- In a robot vacuum, a blade slides down in front of the brush roller and rakes dust back from the wall. This is the stiff part that carries its rubber lip.
- Datum: the middle of the blade's plane, stowed; x across the robot, y up the blade, z forward.
- Travel: 15.4 mm along −y.
- Two driving fingers, 3 mm thick and 10 wide, at x ±66, y 7.7. They swing on an arc and so shift between 0.7 mm behind and 0.4 mm in front of the plane.
- Lip: a rubber strip 278 × 13.2 × 1 mm whose edge must lie at y −21.3.
- Guide ribs leave 2.8 mm for the thickness; the slot is 278.6 mm long.
- Push: 18 N from both fingers together.
- Dust and grit; one stroke a second.
- 150,000 a year.

The fingers move on an arc but the blade moves straight, so they work through open slots instead of fixed pins. Each slot is 10.6 × 3.25 mm, which leaves 0.25 mm along the travel and lets the finger shift through the thickness.

The blade is a flat strip, 278 mm long, 24 mm high and 2.4 mm thick, with 0.2 mm of play on each side in its guides. A rebate 4 mm high and half the thickness deep takes the lip, which is glued in and stands out by 9.2 mm to bend on the floor.

Outside a finger 73 mm overhangs. With 18 N spread along the lip, the moment there is 0.065 × 73² / 2 = 173 N mm. The 18 mm below the slot, even at half thickness, sees under 3 MPa. Injection-moulded ABS is enough, parted through the middle of the thickness.

CAD program (CadQuery, mm):

```python
"""Shutter blade."""

from math import cos, radians, sin
import cadquery as cq

SIDES = (1, -1)  # the robot's left, right
BRUSH_D = 39
BRUSH_L = 278
PILE_BITE = 0.5  # a hard floor bends the pile so far
BRUSH_Z = BRUSH_D / 2 - PILE_BITE
SHUTTER_SWING = 32
BLADE_ANGLE = 28
FINGER_R = 27.9
FINGER_D = 3
BLADE_L, BLADE_R, BLADE_T, BLADE_TOP, LIP_L, LIP_LAP, LIP_BITE = BRUSH_L, 27.5, 2.4, 12, 9.2, 4, 0.5

BLADE_Z = BRUSH_Z + BLADE_R * sin(radians(BLADE_ANGLE))
FINGER_UP = FINGER_R * sin(radians(SHUTTER_SWING / 2))  # along the blade
BLADE_TRAVEL = 2 * FINGER_UP
BLADE_TIP = BLADE_TRAVEL - BLADE_Z / cos(radians(BLADE_ANGLE)) - LIP_BITE  # the lip ends its stroke pressed on the floor
FINGER_X = 66
FINGER_W = 10

foot = BLADE_TIP + LIP_L
blade = (
    cq.Workplane("XY", origin=(0, foot, 0))
    .box(BLADE_L, BLADE_TOP - foot, BLADE_T, centered=(True, False, True))
    .edges("|Z")
    .fillet(1)
)
lap = cq.Workplane("XY", origin=(0, foot, 0)).box(2 * BLADE_L, LIP_LAP, BLADE_T, centered=(True, False, False))
fingers = (
    cq.Workplane("XY")
    .pushPoints([(s * FINGER_X, FINGER_UP) for s in SIDES])
    .box(FINGER_W + 0.6, FINGER_D + 0.25, 2 * BLADE_T)
)

result = blade.cut(lap).cut(fingers)
```
